Each axle of a patrol robot hangs from a welded box beam that pivots on a hub at its middle. This part is the box's upper flange.

- Two aluminium side plates, 4 mm thick, stand 58 mm apart. Their top edge runs level, 41 mm above the pivot, then rises at 15° on each side through a curve of 400 mm radius. It ends 62 mm above the pivot, 243 mm out.
- The hub, 75 mm across, passes through both plates, which are 82 mm deep there.
- A yoke's back closes the box at each end, square to the rising edge.
- Worst load: both wheels land with 1.7 kN each, 620 mm from the pivot.
- Open to rain and mud; the box must be closed on top.
- 80 a year.

At the middle the hub takes 75 of the plates' 82 mm, so the flanges must carry the bending there. The moment is 1.7 kN × 0.62 m = 1,054 N m. With 3 mm flanges above and below, the section has 15.3 cm³ and sees 69 MPa, and the flanges do nearly nine tenths of the work. Welded 5052 yields near 90 MPa, so it holds, with little to spare.

I make the flange as one strip, 58 mm wide, that lies between the plates with its upper face flush with their edges. Three flat pieces would put welds across the strip, where all of the flange's force must pass.

The strip is laser-cut and rolled to the plates' 400 mm curve at two places, with a straight of 225 mm between them and 28 mm at each end. The ends come out square to the slope, so they butt against the yokes without a bevel.

The model, in build123d:

```python
"""Beam top. The origin is not the pivot but the underside of one end, midway across the strip; x runs down that end's slope toward the middle, y out through the upper face."""

import math
from build123d import *

KINGPIN_X, KINGPIN_RISE, KINGPIN_TILT = 315, 26, 15


def sin(degrees):
    return math.sin(math.radians(degrees))


def cos(degrees):
    return math.cos(math.radians(degrees))


def tan(degrees):
    return math.tan(math.radians(degrees))


def point(place, *spot):
    return (place * Pos(*spot)).position


def folded_section(steps, thickness):
    """The section of bent sheet, in x and y. It starts at the origin along +x with its metal on the left.
    steps: a length, or (angle, inside radius) with a positive angle to the left."""
    here, sides = Location(), ([], [])
    for step in steps:
        if isinstance(step, tuple):
            angle, radius = step
            centre = radius + thickness if angle > 0 else -radius
            middle, end = (here * Pos(0, centre) * Rot(0, 0, turn) * Pos(0, -centre) for turn in (angle / 2, angle))
            for side, y in zip(sides, (0, thickness)):
                side.append(Edge.make_three_point_arc(*(point(p, 0, y) for p in (here, middle, end))))
        else:
            end = here * Pos(step, 0)
            for side, y in zip(sides, (0, thickness)):
                side.append(Edge.make_line(point(here, 0, y), point(end, 0, y)))
        here = end
    return Face(Wire([*sides[0], *sides[1], *(Edge.make_line(p.position, point(p, 0, thickness)) for p in (Location(), here))]))


BEAM_HALF = 41
BEAM_W = 66
BEAM_PLATE_T = 4
BEAM_STRIP_T = 3
BEAM_CURVE = 400
YOKE_BACK = 60
YOKE_ROOT = (KINGPIN_X - YOKE_BACK * cos(KINGPIN_TILT), KINGPIN_RISE - YOKE_BACK * sin(KINGPIN_TILT))
BEAM_END_HALF = (YOKE_ROOT[1] + BEAM_HALF) / cos(KINGPIN_TILT)
BEAM_LOW_END, BEAM_HIGH_END = ((YOKE_ROOT[0] - s * sin(KINGPIN_TILT), YOKE_ROOT[1] + s * cos(KINGPIN_TILT)) for s in (-BEAM_END_HALF, BEAM_END_HALF))
BEAM_KNEE = BEAM_HIGH_END[0] - (BEAM_HIGH_END[1] - BEAM_HALF) / tan(KINGPIN_TILT)
BEAM_TANGENT = BEAM_CURVE * tan(KINGPIN_TILT / 2)
BEAM_RAMP = (BEAM_HIGH_END[1] - BEAM_HALF) / sin(KINGPIN_TILT) - BEAM_TANGENT
BEAM_TOP_FOLDS = [BEAM_RAMP, (KINGPIN_TILT, BEAM_CURVE), 2 * (BEAM_KNEE - BEAM_TANGENT), (KINGPIN_TILT, BEAM_CURVE), BEAM_RAMP]
BEAM_STRIP_W = BEAM_W - 2 * BEAM_PLATE_T

with BuildPart() as strip:
    extrude(folded_section(BEAM_TOP_FOLDS, BEAM_STRIP_T), amount=BEAM_STRIP_W / 2, both=True)

result = strip.part
```
